- Two per motor, 20,000 a year: one on each end of a stator core, between the iron and the coils.
- Core: twelve teeth 13.5 wide, slots from radius 46 to 61.8 with 3.5 mouths, bore 87.
- Slot liners, 0.25 thick, stand 2.5 beyond the core.
- Each tooth gets 40 turns of wire, 1.18 over its enamel, in five layers 1.2 apart, wound tight by a needle 2.8 across that passes the slot mouths.
- The end shields' centring segments begin at radius 67.5. The rear shield's screw bosses reach further in, to radius 66.5 at the core's face and 66.1 at 11 mm above it. There is 20 mm of free height above the core.
- On the rear one lies a connection ring, whose three tongues, 4.6 wide and 2 deep, enter the needle's gaps.
- 600 V supply, winding near 140 °C, then impregnated with resin.

Heat near 140 °C and the pull of tight wire call for a stiff, heat-proof plastic, so I mould it in PPS-GF40 with an edge gate in the outer wall.

Each tooth end gets a 4.5 mm high saddle with its edges rounded to 2 mm, so the wire bends without cutting its enamel. Five layers on top reach 4.5 + 4 × 1.2 + 1.18 = 10.5 mm. The inner and outer walls are 11 mm high and keep the turns from sliding off. They taper from 1.5 mm for draft.

The slot openings match the iron, so the liners pass straight through. The inner wall is broken at each slot by a gap that widens from 4.1 to 5.1 mm. That passes the needle and takes the ring's tongues. The saddles are cored from below, which leaves 2 mm of plastic and avoids sink marks. The outside is 131.6 mm, clear of the shields' segments by 1.7 mm. The rear shield's bosses come nearer: they leave 0.7 mm at the foot of the outer wall and 0.5 mm at its top.

CAD program (CadQuery, mm):

```python
"""End insulator."""

import math
import cadquery as cq

DRAFT_OUT = 1
DRAFT_LOW = 4
BORE_D, TEETH, TOOTH_W = 87, 12, 13.5
SLOT_MOUTH, SHOE_AT, SLOT_FLOOR, SLOT_R = 3.5, 46, 61.8, 0.75
HALF_PITCH = 180 / TEETH
LINER_T = 0.25
CAP_T, CAP_H, CAP_BORE, CAP_D, CAP_WALL, CAP_EDGE = 4.5, 11, 88, 131.6, 1.6, 2  # end insulator


def polar(radius, angle):
    return radius * math.cos(math.radians(angle)), radius * math.sin(math.radians(angle))


def turned_by(point, angle):
    c, s = polar(1, angle)
    return point[0] * c - point[1] * s, point[0] * s + point[1] * c


def lean(height, angle):
    return abs(height) * math.tan(math.radians(angle))


def beside_tooth(along, across):
    """A point given along and across a tooth, as it lies in the slot on the x axis."""
    return turned_by((along, across), -HALF_PITCH)


def slot_side():
    """Corners of one flank of the slot on the x axis: under the shoe, and on the flat floor."""
    c, s = polar(1, HALF_PITCH)
    across = TOOTH_W / 2
    return [beside_tooth((x - across * s) / c, across) for x in (SHOE_AT, SLOT_FLOOR)]


def both_sides(side):
    return [*side, *[(x, -y) for x, y in reversed(side)]]


def all_round(tool, start=0):
    """One copy of the tool per tooth, the first turned by the start angle."""
    shape = tool.val()
    return cq.Workplane("XY").newObject(
        [shape.rotate(cq.Vector(0, 0, 0), cq.Vector(0, 0, 1), start + 2 * HALF_PITCH * k) for k in range(TEETH)]
    )


def slots():
    """Twelve half-closed slots between parallel teeth; a tooth stands on the x axis."""
    slot = (
        cq.Workplane("XY")
        .polyline(both_sides([(BORE_D / 2 - 2, -SLOT_MOUTH / 2), (SHOE_AT, -SLOT_MOUTH / 2), *slot_side()]))
        .close()
        .extrude(CAP_H)
    )
    slot = slot.edges("|Z").filter(lambda e: e.Center().x > SHOE_AT + 1).fillet(SLOT_R)
    slot = slot.edges("|Z").filter(lambda e: abs(e.Center().x - SHOE_AT) < 0.1).fillet(0.3)
    return all_round(slot, HALF_PITCH)


inner, outer, slope = CAP_BORE / 2, CAP_D / 2, lean(CAP_H, DRAFT_OUT)

edge_length = SLOT_FLOOR - SHOE_AT - 2 * LINER_T
edge_plane = cq.Workplane("YZ", origin=(SHOE_AT + LINER_T, 0, 0))
rounded_tooth = (
    edge_plane.rect(TOOTH_W + 0.02, 2 * CAP_T + 0.02)
    .extrude(edge_length)
    .edges("|X")
    .fillet(CAP_EDGE)
)
edges = (
    cq.Workplane("YZ", origin=(SHOE_AT + LINER_T, 0, CAP_T - CAP_EDGE / 2))
    .rect(TOOTH_W + 1, CAP_EDGE)
    .extrude(edge_length)
    .cut(rounded_tooth)
)

part = (
    cq.Workplane("XZ")
    .polyline([(inner, 0), (outer, 0), (outer - slope, CAP_H), (outer - CAP_WALL + slope, CAP_H), (outer - CAP_WALL, CAP_T),
               (inner + CAP_WALL, CAP_T), (inner + CAP_WALL - slope, CAP_H), (inner + slope, CAP_H)])
    .close()
    .revolve(360, (0, 0, 0), (0, 1, 0))
    .cut(slots())
)

# Each tooth is cored out from below
core = (
    cq.Workplane("XY", origin=((inner + outer) / 2, 0, 0))
    .placeSketch(cq.Sketch().rect(outer - inner - 2 * CAP_EDGE, TOOTH_W - 2 * CAP_EDGE).vertices().fillet(1))
    .extrude(CAP_T - CAP_EDGE, taper=DRAFT_LOW)
)
part = part.cut(all_round(core))

# Rounded tooth edges for the wire, and drafted gaps for the winding needle
part = part.cut(all_round(edges))
gap = (
    cq.Workplane("YZ", origin=(inner - 1, 0, 0))
    .polyline([(-SLOT_MOUTH / 2 - 0.3, 0), (SLOT_MOUTH / 2 + 0.3, 0), (SLOT_MOUTH / 2 + 0.8, CAP_H), (-SLOT_MOUTH / 2 - 0.8, CAP_H)])
    .close()
    .extrude(4)
)
part = part.cut(all_round(gap, HALF_PITCH))

result = part
```
